Each landing leg of a camera drone is steadied by a brace, and this part ties the brace's foot to the leg. Datum: the point where the leg's cross pin meets the leg's axis.
- Leg socket: 38 mm outside diameter. The part bears on its inboard side.
- Cross pin: an M4 screw from the outboard side, whose tip reaches 26.5 mm inboard of the datum. It must end in this part and hold it.
- Brace: two plates, 12 mm apart, one on each side, with an M3 bolt across them 27 mm inboard and 13 mm below the datum.
- Load: about 380 N across the leg in a hard landing.
- Wet grass and grit.
- Quantity: 400 a year.

One small block does three jobs: it seats on the socket, acts as the pin's nut and spaces the brace plates.

Its inner face is hollowed to the socket's 19 mm radius, so it can't turn about the pin. It is 12 mm wide, and the plates lie flat on its sides. An M4 thread runs right through it. The pin engages 7.5 mm of that, nearly two diameters, which suits a thread in aluminium.

The block is 25 mm high, from 6 mm above the pin to 19 mm below, which takes in the brace's bolt with 4.3 mm of metal under its hole. Beyond that hole 2.8 mm remains at the outer end. At 380 N the M3 bolt bears on 12 mm of length with about 11 MPa.

I mill it from 6061-T6, then drill and tap it in a jig, since both holes must line up with other pieces.

The part in build123d (millimetres):

```python
"""Brace lug. z runs up the leg's axis and -x points inboard; the brief's datum is at (0, 0, -144)."""

from build123d import *

CLEAR = {2.5: 2.9, 3: 3.4, 4: 4.5}             # clearance holes for M2.5, M3 and M4 screws
EAR_W = 12
SOCKET_LOW_R = 19
LEG_PIN_Z = -144
LUG_Z, LUG_X, LUG_BOLT = (-163, -138), -31.5, (-27, -157)


def level(z, down=False):
    """The plane at height z, looking up or down; looking down, its y is turned round."""
    return Plane((0, 0, z), (1, 0, 0), (0, 0, -1 if down else 1))


def bore(plane, places, d, depth=None):
    """Holes into the piece being built, from a plane that looks out of it; right through if there is no depth."""
    with BuildSketch(plane if depth else plane.offset(500), mode=Mode.PRIVATE) as holes:
        with Locations(*places):
            Circle(d / 2)
    extrude(holes.sketch, amount=depth or 1000, dir=-plane.z_dir, mode=Mode.SUBTRACT)


with BuildPart() as lug:
    with BuildSketch(level(LUG_Z[0])):
        Rectangle(-LUG_X, EAR_W, align=(Align.MAX, Align.CENTER))
        Circle(SOCKET_LOW_R, mode=Mode.SUBTRACT)
    extrude(amount=LUG_Z[1] - LUG_Z[0])
    bore(Plane.YZ, [(0, LEG_PIN_Z)], 4)
    bore(Plane.XZ, [LUG_BOLT], CLEAR[3])

result = lug.part
```
